The main hand of a dial gauge needs a shaft that turns ten times as fast as the wheel driving it. Two wheels of 100 teeth, module 0.19 and 20 degrees, engage it from two sides at a centre distance of 10.545 mm. Measured from the rear face of the front bearing plate, they lie 1.9 to 2.7 mm behind and float 0.1 mm either way. That plate is 2 mm thick; a 1 mm brass bridge has its near face 3.2 mm behind, and both have 1 mm holes. The hand's hub, bored 0.7 H7, starts 3.6 mm in front. It is pushed on with up to 90 N, and nothing can reach the shaft's rear end to back it. 20,000 a year.

Ten to one from 100 teeth means 10 teeth. So few would be undercut at 20 degrees unless shifted outward by about 0.41 module; I use 0.5, which also gives the stated distance: 0.19 × (55 + 0.5) = 10.545 mm. The tips are cut to 0.9 module so that they keep a land.

It is turned from 420 stainless steel, hobbed, hardened and ground. The teeth are 1.3 mm long and overlap the 0.8 mm wheels by 0.2 and 0.3 mm, so both stay fully engaged when the shafts float.

Because the rear end can't be backed, the bridge takes the push of the hand. The shaft's 1.4 mm shoulder lands round the 1 mm hole at 90 / 0.75 = 120 MPa, which brass stands. In front, a 0.72 mm seat, 0.3 mm long, grips the hub behind a 1:20 taper.

The part in CadQuery (millimetres):

```python
"""Centre pinion. z runs along the shaft toward the hand; the front plate's rear face is at z = 7.2."""

from math import acos, cos, degrees, pi, radians, sin, tan
import cadquery as cq

PLAY = 0.015
SNUG = 0.02
EDGE = 0.2  # broken edges
HAND_Z = 11.8
HUB_BORE = 0.7
PIPE_L = 1
HUB_GRIP, HUB_LEAD, HUB_TAPER = 0.3, 1.2, 1 / 20  # the arbor's end: a short seat on a shoulder, and a taper that leads onto it
PLATE_FRONT = 9.2
PLATE_T = 2
PLATE_REAR = PLATE_FRONT - PLATE_T
BRIDGE_T = 1
LOW_Z = 4
MODULE = 0.19
CENTRE_TEETH = 10
CENTRE_SHIFT = 0.5
CENTRE_ADDENDUM = 0.9
DEDENDUM = 1.35
PRESSURE = 20
PIVOT_HOLE = 1
END_SHAKE = 0.1
PIVOT = PIVOT_HOLE - PLAY
CENTRE_FACE = (4.3, 5.6)
BODY_D = 1.4


def polar(radius, angle):
    return radius * cos(radians(angle)), radius * sin(radians(angle))


def gear(module, teeth, face, shift=0, addendum=1):
    """Involute teeth, the first one on +x."""
    pitch, slope = module * teeth / 2, radians(PRESSURE)
    base, root, tip = pitch * cos(slope), pitch + (shift - DEDENDUM) * module, pitch + (shift + addendum) * module
    thick = module * (pi / 2 + 2 * shift * tan(slope))

    def half(r):
        a = acos(min(1, base / r))
        return degrees(thick / 2 / pitch + tan(slope) - slope - tan(a) + a)

    flank = [base + (tip - base) * (k / 4)**1.5 for k in range(5)]
    outline = cq.Workplane("XY", origin=(0, 0, face[0])).moveTo(*polar(root, -half(root)))
    for k in range(teeth):
        turn = 360 * k / teeth
        up = [polar(r, turn - half(r)) for r in flank]
        down = [polar(r, turn + half(r)) for r in flank]
        if k:
            outline = outline.lineTo(*polar(root, turn - half(root)))
        outline = (
            outline.lineTo(*up[0])
            .threePointArc(up[1], up[2])
            .threePointArc(up[3], up[4])
            .threePointArc(polar(tip, turn), down[4])
            .threePointArc(down[3], down[2])
            .threePointArc(down[1], down[0])
            .lineTo(*polar(root, turn + half(root)))
        )
    return outline.close().extrude(face[1] - face[0])


SHOULDER = PLATE_REAR - END_SHAKE


def rear_pivot(bridge_z):
    end, foot = bridge_z - BRIDGE_T, bridge_z + END_SHAKE
    return [(PIVOT - EDGE, end), (PIVOT, end + EDGE / 2), (PIVOT, foot), (BODY_D, foot)]


def hand_pivot(hand_z):
    """The front pivot runs on to the shoulder on which the hand's hub seats."""
    seat, foot = HUB_BORE + SNUG, hand_z - PIPE_L
    return [(BODY_D, SHOULDER), (PIVOT, SHOULDER), (PIVOT, foot), (seat, foot), (seat, foot + HUB_GRIP),
            (seat - HUB_LEAD * HUB_TAPER, foot + HUB_GRIP + HUB_LEAD)]


def arbor(rear, front):
    outline = [(0, rear[0][1]), *rear, *front, (0, front[-1][1])]
    return (
        cq.Workplane("XZ")
        .polyline([(d / 2, z) for d, z in outline])
        .close()
        .revolve(360, (0, 0), (0, 1))
    )


centre_teeth = gear(MODULE, CENTRE_TEETH, CENTRE_FACE, CENTRE_SHIFT, CENTRE_ADDENDUM)

result = arbor(rear_pivot(LOW_Z), hand_pivot(HAND_Z)).union(centre_teeth)
```
